Fixed side of a drone arm's fold. x runs outward along the arm from the pin's station, y to the left, z up.

- The inner arm, a 40 mm tube, ends at x = -14. It has 3.3 mm rivet holes above and below at x = -60 and -30.
- A vertical M5 pin stands at y = -30.5. On it turns a knuckle 15 mm across and 42 mm high with its washers; springs squeeze the joint with 2.4 kN.
- The outer arm's sleeve, 41 mm across and widening to 41.8, lies from x = 1 to 43. It brings its own half shell on the side y < 0.
- A collar wedges both sides together with a cone of 3° a side, 49 mm across at x = 11 and narrowing outward to x = 43.

Open, the rotor lifts 140 N at x = 366. Folded 134° clockwise from above, the arm must stop against a 45 N push, 367 mm from the pin. A 13 mm lead bundle passes through. Outdoors, pesticides; 4,000 a year.

Tube seat, hinge ears, cone and stop in one piece call for a moulding at 4,000 a year. Glass-filled nylon, PA6-GF30, gives the stiffness.

The half shell fills the side y > 0, and its outside matches the collar's cone. A barrel takes the tube over 60 mm for bond and rivets, with flat lands under the rivet heads. The passage between them is 35 mm wide, ample for the leads.

Two ears, 4.5 mm thick and 42 mm apart inside, hold the knuckle. The folded arm lands on a horn 20 mm from the pin. A 45 N push puts 45 x 367 / 20 = 826 N on it, so two 3 mm struts lead that back into the barrel.

The mould opens along the arm and parts behind the flange. Draft would leave the tube loose at its mouth, so the seat is bored parallel to 40.15 mm, and both ears are drilled and reamed in line.

The model, in build123d:

```python
"""Hinge socket. On the stub: a barrel, a flange with two ears, the stop horn and a ribbed boss, and the tapered half shell that the collar wedges against the sleeve."""

import math
from build123d import *

DRAFT = 1.0
CORE_DRAFT = 0.6
BOND_PLAY = 0.15
HINGE_R, PIN_Y, FOLD = 334, -30.5, 134
STUB_D = 40
STUB_FROM = 92
STUB_L = 228
SOCKET_FROM, FLANGE_FROM, FLANGE_TO, BUTT = -74, -12, -8, 1
EAR_IN, EAR_OUT, EAR_R, KNUCKLE_D = 21, 25.5, 7.5, 15
HORN_Y, HORN_W = -51.5, 16  # the saddle on which the folded arm stops, 20 mm from the pin
SLEEVE_D = 41
WEB_R = 1.5
LOCK_D = 49.4
LOCK_TO = 43
WEDGE_FROM = 7
WEDGE_ANGLE = 3
SOCKET_RIVETS = (-60, -30)
SOCKET_PAD = 24.5
RIVET_D = 3.3


def lean(height, degrees=DRAFT):
    """How far a drafted wall moves in over that height."""
    return abs(height) * math.tan(math.radians(degrees))


def on_x(y=0, z=0):
    return Plane((0, y, z), x_dir=(0, 1, 0), z_dir=(1, 0, 0))


def on_z(x=0, y=0):
    return Plane((x, y, 0))


def turned(profile, on=Plane.XY, mode=Mode.ADD):
    """Feature: a profile of (radius, height) revolved about the plane's normal. A third number rounds that corner."""
    face = Face(Wire.make_polygon([(r, 0, z) for r, z, *_ in profile]))
    for r, z, radius in (corner for corner in profile if len(corner) == 3):
        face = face.fillet_2d(radius, [face.vertices().sort_by_distance((r, 0, z))[0]])
    revolve(on * face, Axis(on.origin, on.z_dir), mode=mode)


def boss(d, start, end, on=Plane.XY, draft=0, mode=Mode.ADD):
    """Feature: a round boss, d across at its start, which narrows by the draft."""
    turned([(0, start), (d / 2, start), (d / 2 - lean(end - start, draft), end), (0, end)], on, mode)


def bore(d, start, end, on=Plane.XY, draft=0):
    boss(d, start, end, on, draft, Mode.SUBTRACT)


def moved_in(corners, inset):
    """The corners of an anticlockwise polygon whose sides are moved in."""
    points, moved = [Vector(*p) for p in corners], []
    for a, b, c in zip(points[-1:] + points, points, points[1:] + points[:1]):
        m, n = (Vector(0, 0, 1).cross(side).normalized() for side in (b - a, c - b))
        moved.append(b + (m + n) * (inset / (1 + m.dot(n))))
    return moved


def outline(corners, radius=0, inset=0):
    """Sketch: a polygon with round corners."""
    face = Face(Wire.make_polygon(moved_in(corners, inset)))
    return face.fillet_2d(max(radius - inset, 0.5), face.vertices()) if radius else face


def oblong(x0, x1, y0, y1):
    return [(x0, y0), (x1, y0), (x1, y1), (x0, y1)]


def stack(corners, radius, levels, on=Plane.XY):
    """A solid through one outline at several (height, inset)."""
    return Solid.make_loft([on.offset(z) * outline(corners, radius, inset).outer_wire() for z, inset in levels], ruled=True)


def pad(corners, start, end, radius=0, draft=0, on=Plane.XY, mode=Mode.ADD):
    """Feature: an outline extruded from start to end, which narrows by the draft."""
    if draft:
        add(stack(corners, radius, [(start, 0), (end, lean(end - start, draft))], on), mode=mode)
    else:
        extrude(on.offset(start) * outline(corners, radius), end - start, dir=on.z_dir, mode=mode)


def pocket(corners, start, end, radius=0, draft=0, on=Plane.XY):
    pad(corners, start, end, radius, draft, on, Mode.SUBTRACT)


TO_X = Rot(0, 90, 0)


def socket_land(x):
    return SOCKET_PAD - lean(FLANGE_FROM - x, CORE_DRAFT)


def lock_cone(x):
    """The diameter of the two half shells under the collar."""
    return LOCK_D + 2 * lean(x - WEDGE_FROM, CORE_DRAFT if x < WEDGE_FROM else -WEDGE_ANGLE)


def lock_shell(start, on=on_x(), mode=Mode.ADD):
    """Feature: their outside, the long cone that the collar wedges."""
    turned([(0, start), *[(lock_cone(x) / 2, x) for x in (start, WEDGE_FROM, LOCK_TO)], (0, LOCK_TO)], on, mode)


def bored_seat(d, mouth, floor, on, bored):
    """Feature: a tube's seat, cored undersize with its lead-in, and then bored parallel."""
    r, inward = d / 2 - 0.2, math.copysign(0.8, floor - mouth)
    turned([(0, mouth), (r + 0.8, mouth), (r, mouth + inward), (r - lean(mouth - floor, CORE_DRAFT), floor), (0, floor)], on, Mode.SUBTRACT)
    if bored:
        bore(d, mouth, floor, on)


FOLDED = Pos(0, PIN_Y, 0) * Rot(0, 0, -FOLD) * Pos(0, -PIN_Y, 0)
drilled = True

stop, lock_r, ear_y = STUB_FROM + STUB_L - HINGE_R, LOCK_D / 2, PIN_Y - EAR_R
with BuildPart() as socket:
    lock_shell(FLANGE_TO)
    flat = PIN_Y + KNUCKLE_D / 2 + 0.3
    lip = [(BUTT, flat + WEB_R), (BUTT - WEB_R, flat + 0.15)]  # a bevel that clears the root of the sleeve's knuckle
    pocket([(FLANGE_TO, flat), (FLANGE_TO, -30), (LOCK_TO + 1, -30), (LOCK_TO + 1, 0.8), (BUTT, 0.1), *lip], -30, 30)
    for z in ((EAR_IN - 5, 30), (-30, 5 - EAR_IN)):  # here the ears are the wall
        pocket(oblong(-20, 0, *z), BUTT + 1, FLANGE_TO, 0, DRAFT, on_x())
    boss(STUB_D + 7.6, FLANGE_FROM, SOCKET_FROM, on_x(), CORE_DRAFT)
    pad(oblong(ear_y - 0.4, lock_r + 2, -EAR_OUT - 0.4, EAR_OUT + 0.4), FLANGE_FROM, FLANGE_TO, 0.5, DRAFT, on_x())
    with BuildPart():
        for z in ((EAR_IN - 0.04, EAR_OUT + 0.04), (-EAR_OUT - 0.04, -EAR_IN + 0.04)):
            pad(oblong(ear_y - 2, 1, *z), FLANGE_TO, EAR_R + 1, 0, CORE_DRAFT, on_x())
        with BuildSketch():
            with Locations((0, PIN_Y)):
                Circle(EAR_R)
            Polygon((FLANGE_TO, ear_y - 0.2), (0, ear_y), (EAR_R, PIN_Y), (6, -21), (0, -12), (0, 2), (FLANGE_TO, 2), align=None)
        extrude(amount=30, both=True, mode=Mode.INTERSECT)
    with BuildPart():
        pad(oblong(HORN_Y, ear_y + 0.5, -HORN_W / 2, HORN_W / 2), FLANGE_FROM, FLANGE_TO + 1.2, 0, DRAFT, on_x())
        lock_shell(BUTT, Plane(FOLDED * TO_X), Mode.SUBTRACT)
    with BuildPart():  # two struts lead the horn's load into the barrel
        for z in ((HORN_W / 2 - 3.5, HORN_W / 2 - 0.5), (0.5 - HORN_W / 2, 3.5 - HORN_W / 2)):
            pad(oblong(HORN_Y - 1, 0, *z), FLANGE_FROM, FLANGE_FROM - 30, 0, CORE_DRAFT, on_x())
        pad([(FLANGE_FROM, HORN_Y + 0.3), (FLANGE_FROM, -21), (FLANGE_FROM - 30, -21)], -30, 30, mode=Mode.INTERSECT)
    with BuildPart():
        pad(oblong(15, lock_r + 13, -16, 16), FLANGE_FROM, 5, 3, DRAFT, on_x())
        for z in ((-13.5, -1), (1, 13.5)):
            pocket(oblong(10, lock_r + 10, *z), 5, FLANGE_TO, 1.5, DRAFT, on_x())
    for side in (1, -1):  # lands for the rivet heads
        pad([(SOCKET_FROM + 6, side * 20), (FLANGE_FROM, side * 20), (FLANGE_FROM, side * SOCKET_PAD),
             (SOCKET_FROM + 6, side * socket_land(SOCKET_FROM + 6))], -4, 4, on=Plane.XZ)
    bored_seat(STUB_D + BOND_PLAY, SOCKET_FROM, stop, on_x(), drilled)
    turned([(0, stop), (17.5, stop), (17.6, stop + 2.5), (19.7, stop + 2.5), (19.9, BUTT), (SLEEVE_D / 2 + 0.05, BUTT), (SLEEVE_D / 2 + 0.45, LOCK_TO),
            (0, LOCK_TO)], on_x(), Mode.SUBTRACT)
    if drilled:
        bore(5.1, -30, 30, on_z(0, PIN_Y))
        for x in SOCKET_RIVETS:
            bore(RIVET_D, -30, 30, on_z(x))

result = socket.part
```
